On top of the post that carries a tilting chromatography column, a block must guide the sprung pin that locks the tilt. The post's 316L cap is 40 mm wide and 80 mm deep with a 1.5 mm bevel round its edge, and its top lies 44 mm above the pivot's axis; the pin runs parallel to that axis 64 mm above it, is 9.94 mm across as far as 11 mm behind the post's front face when locked, and is drawn back 7 mm until it meets the end of a gland, which screws in from behind with an M12 × 1 stud 7 mm long. The locked column can push the pin sideways with 420 N, 8.5 mm ahead of the post's front face, and the block, of which we need 100 a year, gets splashed with salt buffer.

The pin must stay parallel to the pivot, and welding the block to the post would tilt any hole made before. I mill the block from 316L bar, weld it on, and then cut guide and thread from the pivot's own bore.

The drawn pin meets the gland 18 mm behind the front face. With a 7 mm stud, that makes the block 25 mm thick. The front 14 mm is a 10 mm guide with 0.06 mm of play, and it holds the pin over 11 mm even when locked. Behind it the M12 × 1 thread is 9 mm deep in an 11 mm deep bore, which gives the tap room to run out.

A width of 35 mm leaves 2.5 mm of cap on each side, bevel included, for the weld. At the foot, 420 N × 20 mm bends the block with under 2 MPa. The block is 56 mm high, with top corners rounded to 8 mm and an 11 mm cross hole 7.5 mm clear of the thread.

CAD program (CadQuery, mm):

```python
"""Lock lug. Its origin is on top of the cap, in the middle of the block's rear face; Y points backward, so the front face is at y = -25."""

import cadquery as cq

CAP_T = 3.04
POST_TOP = 786
PIVOT_Z = 745
INDEX_R = 64
LUG_W, LUG_T, LUG_H, LUG_R, EYE_D, EYE_Z = 35, 25, 56, 8, 11, 39
PIN_D = 10
LUG_BORE_L, LUG_TAP = 11, 9
LUG_Z = POST_TOP + CAP_T
LOCK_Z = PIVOT_Z + INDEX_R
PORT_D = 12
PORT_PITCH = 1

result = (
    cq.Workplane("XY")
    .box(LUG_W, LUG_T, LUG_H, centered=(True, False, False))
    .translate((0, -LUG_T, 0))
    .edges("|Y and >Z")
    .fillet(LUG_R)
    .faces(">X")
    .workplane(origin=(0, -LUG_T / 2, EYE_Z))
    .hole(EYE_D)
    .faces(">Y")
    .workplane(origin=(0, 0, LOCK_Z - LUG_Z))
    .cboreHole(PORT_D - PORT_PITCH, PORT_D, LUG_TAP, LUG_BORE_L)
    .faces(">Y")
    .workplane(origin=(0, 0, LOCK_Z - LUG_Z))
    .hole(PIN_D)
)
```
